On this wheelchair the backrest's two uprights must come off from outside with one key. Each ends in a flat steel plate, 4 mm thick, with two 9 mm holes for M8 screws, 83 mm apart along the seat rail. The rail is a mild steel tube, 30 mm outside with a 2 mm wall, and is powder coated; the plate is painted too. Design what goes into the rail at each hole, so that the plate can be clamped hard without crushing the tube. Measure from the rail's axis: the plate's inner face is to lie 17 mm out, and nothing may stand proud of the tube's inner side, 15 mm the other way. A hard lean by the rider puts 125 N m on each plate, in the plate's own plane; I want twice that held by friction alone. Eight a year.

Friction must hold 250 N m over two screws 83 mm apart. At a coefficient of 0.15 this takes 250 / (0.083 × 0.15) = 20 kN a screw. A 2 mm tube wall would cave in under that, so a solid sleeve crosses the rail and takes the clamping force. The screws must be of class 10.9: one of class 8.8 can be drawn up to only about 17 kN.

The sleeve is 32 mm long: flush with the inner side, and 2 mm proud outside. The plate therefore lies on two bare steel ends and not on the painted curve of the tube.

The outside diameter is 16 mm. Round the plate's 9 mm hole this leaves 137 mm² of contact, pressed with 146 MPa, which S235 bears. The sleeve is tapped M8 right through, so no nut is needed inside the seat.

Mild steel welds to the rail at both walls. The piece is turned, tapped and parted off; thread and outer end are masked when the frame is coated. The plate is masked too, on both faces round its holes: paint there would creep and let the screws go slack.

CAD program (build123d, mm):

```python
"""Cane sleeve. z = 0 is its inner end, 15 mm inward of the rail's axis; z runs outward, to the plate."""

from functools import partial
from build123d import *

RAIL = (30, 2)
CANE_SLEEVE, CANE_SLEEVE_PROUD = (8, 16), 2  # the sleeve's thread and diameter, and how far it stands out of the rail


def turned(*outline, mode=Mode.ADD):
    """A body of revolution about z, from its (radius, z) corners."""
    with BuildSketch(Plane.XZ) as section:
        with BuildLine():
            Polyline(*outline, close=True)
        make_face()
    revolve(section.sketch, Axis.Z, mode=mode)


def make_turned(outline):
    with BuildPart() as piece:
        turned(*outline)
    return piece.part


def sleeve(bore, d, length):
    return (bore / 2, 0), (d / 2, 0), (d / 2, length), (bore / 2, length)


CANE_SLEEVE_LENGTH = RAIL[0] + CANE_SLEEVE_PROUD
make_cane_sleeve = partial(make_turned, sleeve(*CANE_SLEEVE, CANE_SLEEVE_LENGTH))

result = make_cane_sleeve()
```
